On a carrier's rear axle, the round axle tube is clamped on top of two square swing arms, and something must keep it from turning there when the vehicle drives or brakes. The tube is 45 mm across. The arm's flat top lies 28.5 mm below the tube's axis, is 32 mm wide between corner radii of 4 mm and runs square to the tube. Two saddles stand on each arm, 15 mm either side of its middle; U-bolts pass outside the arm, 36 mm from its middle, and carry the wheel load. Each saddle takes up to 94 N m about the tube's axis, in both directions. The part sits in road spray, and 120 are needed a year.

The saddle turns a torque on a round tube into pressure on a flat arm. A plate standing lengthwise on the arm does that, so I laser cut it from 6 mm S235 and weld it to the tube. Both are then painted against the spray.

Its seat has the tube's 45 mm diameter and ends 4 mm below the axis. The tube thus drops in from above, and the edge still follows 160 degrees of it, which gives 63 mm of weld. At the tube's surface 94 N m is 4.2 kN, or about 22 MPa in a 3 mm weld throat.

The foot is 88 mm long. Its toes lie 44 mm from the axis, so one or the other, by the torque's direction, presses on the arm with some 2.1 kN. The outer 2 mm of the plate's thickness lie over the arm's corner radius, so 4 mm of it bear. Under the tube 6 mm of plate remain. From the toes, 8 mm high, the sides slope in towards the seat. The piece is symmetrical and fits either way round.

The part in build123d (millimetres):

```python
"""Axle saddle."""

from functools import cache
from math import radians, sin, tan
from build123d import *

TYRE_R = 241.5
SKIN = 3
TUBE = 40
LUG_T = 6
FLOOR_Z = 170
SILL_Z = FLOOR_Z + SKIN + TUBE / 2
SILL_TOP = SILL_Z + TUBE / 2
AXLE_TUBE_D = 45


def outline(points, plane=Plane.XY):
    """A flat face through (x, y) corners; a third number rounds that corner."""
    corners, ends = [Vector(*p[:2]) for p in points], []
    for k, p in enumerate(points):
        here = corners[k]
        back, on = (corners[k - 1] - here).normalized(), (corners[(k + 1) % len(points)] - here).normalized()
        radius, half = p[2] if len(p) > 2 else 0, radians(back.get_angle(on)) / 2
        ends.append([here + back * radius / tan(half), here + (back + on).normalized() * radius * (1 / sin(half) - 1), here + on * radius / tan(half)] if radius else [here])
    edges = []
    for end, following in zip(ends, ends[1:] + ends[:1]):
        if len(end) > 1:
            edges.append(Edge.make_three_point_arc(*end))
        if (following[0] - end[-1]).length > 1e-6:
            edges.append(Edge.make_line(end[-1], following[0]))
    return plane * Face(Wire(edges))


def both_sides(half):
    """An outline from its +x half."""
    return [*half, *[(-p[0], *p[1:]) for p in reversed(half)]]


def slab(points, t, plane=Plane.XY, mode=Mode.ADD):
    """Extrudes an outline t along the plane's normal."""
    extrude(outline(points, plane), abs(t), dir=plane.z_dir * (1 if t > 0 else -1), mode=mode)


def boss(d, z0, z1, point=(0, 0), mode=Mode.ADD):
    with Locations((*point, (z0 + z1) / 2)):
        Cylinder(d / 2, abs(z1 - z0), mode=mode)


@cache
def make_axle_saddle():
    """Origin on the axle; it stands on the swing arm and takes the drive's reaction."""
    foot = SILL_TOP - TYRE_R
    with BuildPart() as saddle:
        slab(both_sides([(44, foot), (44, foot + 8), (29, -4)]), LUG_T, Plane.XY.offset(-LUG_T / 2))
        boss(AXLE_TUBE_D, -LUG_T, LUG_T, mode=Mode.SUBTRACT)
    return saddle.part


result = make_axle_saddle()
```
